The piston of a small air cylinder is made of two equal halves, clamped back to back. Each needs a stiff carrier inside its moulded polyurethane body. Heights run from the joint face between the halves.

- Centre: a 5.17 mm rod pilot passes through. The two carriers touch at height 0.
- Outer face: a 7.5 mm rod shoulder bears on one half, an M4 cap screw's head on the other. The clamp force is about 2.75 kN, and the head's smallest bearing circle is 6.53 mm.
- Magnet: a ring 14 x 11 x 1 mm lies across the joint, half in each body, with polyurethane round it. Its field must get out sideways.
- Buffer pads: on a ring 9.6 to 13.8 mm across, top at 3.9 mm. They need about 2 mm of polyurethane beneath them and pass on 1,300 N.
- Bore 16 mm; the lip and guide need room outside the carrier.

40,000 a year.

Magnetic steel would draw the magnet's field in, so the carrier is aluminium. The screw head settles the grade: its seat runs from the 5.6 mm mouth of the hole to 6.53 mm, only 8.9 mm², so 2.75 kN bears 310 MPa. I use 7075-T6, turned and reamed from bar in one chucking.

The hole is 5.2 mm, close on the pilot. The hub is 2.3 mm high. Round it a brim reaches 13.4 mm across, with its underside 1 mm above the joint to leave room for the magnet and its polyurethane.

The brim tapers from 1.1 mm thick at its root, 10.2 mm across, to 0.75 mm at the rim, which leaves about 2 mm of polyurethane under the pads. The pads load it 0.75 mm outside the root, so bending there is about 6 x 1,300 x 0.75 / (32 x 1.1²) = 150 MPa. A 0.8 mm radius eases that corner.

The part in CadQuery (millimetres):

```python
"""Piston disc. Carrier of one piston half: a hub on z = 0 and a tapered brim under the buffer. It is not magnetic, so the field gets out."""

import cadquery as cq

EDGE_BREAK = 0.2
DISC_THICK = 2.3
DISC_D = 13.4
DISC_HOLE_D = 5.2  # H7, on the rod's pilot; small enough to leave the screw's head its seat
DISC_HUB_D = 8.6
DISC_SEAT_D = 8.4
DISC_ROOT_D = 10.2
DISC_ROOT_R = 0.8
DISC_RISE = 1
DISC_RIM = 0.75

disc = (
    cq.Workplane("XZ")
    .polyline(
        [
            (0, 0),
            (DISC_HUB_D / 2, 0),
            (DISC_ROOT_D / 2, DISC_RISE),
            (DISC_D / 2, DISC_RISE),
            (DISC_D / 2, DISC_RISE + DISC_RIM),
            (DISC_SEAT_D / 2, DISC_THICK),
            (0, DISC_THICK),
        ]
    )
    .close()
    .revolve(360, (0, 0), (0, 1))
    .edges(cq.selectors.RadiusNthSelector(2))  # the root, after the seat and the hub
    .fillet(DISC_ROOT_R)
)
for face in (">Z", "<Z"):
    disc = (
        disc.faces(face)
        .workplane(origin=(0, 0, 0))
        .cskHole(DISC_HOLE_D, DISC_HOLE_D + 2 * EDGE_BREAK, 90)
    )

result = disc
```
